We need the plate that touches the cartons on a pneumatic pusher. It must not scuff them, and its face should be at least 85 x 25 mm with nothing standing out of it. Production is 5,000 a year.

It bolts to the flat front of a steel yoke, 81 mm wide, with four M5 threads 30 mm apart across and 20 mm in height. Take the middle of that pattern as datum; the machine's mounting plate lies 17 mm below it. Round each thread a steel sleeve, 6.98 mm outside, stands 6.4 mm out of the yoke and takes the clamp force of the screw. The screw heads are 8.5 mm across and 5 mm high. The plate should be gripped lightly under them. The push reaches 314 N and may land on one edge.

Cartons slide along the face, so I choose acetal, which is smooth and tough. The plate is flat with eight simple cuts, and it is milled from black sheet in two set-ups without a mould.

It measures 99 x 32 x 12 mm. The lower edge is 16 mm below the datum, 1 mm above the mounting plate. Each end overhangs the yoke by 9 mm. With the whole 314 N on one end, the bending stress at the yoke's edge is 314 x 9/768 = 3.7 MPa, which acetal carries easily.

Counterbores of 10 mm, 5.5 mm deep, sink the heads 0.5 mm below the face. They leave 6.5 mm of plastic against 6.4 mm of sleeve, so each head nips the plate by 0.1 mm before it lands on steel. The holes are 7.1 mm and slip over the sleeves. The outer edges of both faces are chamfered by 0.3 mm so that they do not cut the board. The mouths of the four counterbores lie in the very face that the cartons slide along, and would scuff them if left sharp. They are chamfered by 0.3 mm too, to 10.6 mm across, which leaves 0.4 mm of flat face between each mouth and the chamfer along the plate's edge.

The part in OpenSCAD (millimetres):

```openscad
// Pusher. Lies on its back, the origin in its middle.

$fn = 96;

eps = 0.01;

lead_in = 0.3;
tool_pitch_x = 30;
tool_pitch_z = 20;
pusher_w = 99;
pusher_h = 32;
pusher_t = 12;
pusher_cbore_d = 10;
pusher_cbore_depth = 5.5;
pusher_hole_d = 7.1;  // round the sleeves
tool_holes = [for (p = [[-1, -1], [1, -1], [1, 1], [-1, 1]]) [p.x * tool_pitch_x / 2, p.y * tool_pitch_z / 2]];

// The room of a flat-bottomed hole down from z = 0, its mouth chamfered.
module seat(d, depth) {
    rotate_extrude()
        polygon([
            [0, eps],
            [d / 2 + lead_in, eps],
            [d / 2 + lead_in, 0],
            [d / 2, -lead_in],
            [d / 2, -depth],
            [0, -depth]
        ]);
}

// A plate on z = 0, the edges of its bottom and top chamfered.
module plate(w, h, t, c) {
    translate([0, 0, t / 2])
        hull() {
            cube([w, h, t - 2 * c], center = true);
            cube([w - 2 * c, h - 2 * c, t], center = true);
        }
}

module pusher() {
    difference() {
        plate(pusher_w, pusher_h, pusher_t, lead_in);
        for (p = tool_holes)
            translate(p) {
                translate([0, 0, pusher_t])
                    seat(pusher_cbore_d, pusher_cbore_depth);  // chamfered, as cartons slide over the mouths
                rotate([180, 0, 0])
                    seat(pusher_hole_d, pusher_t);
            }
    }
}

pusher();
```
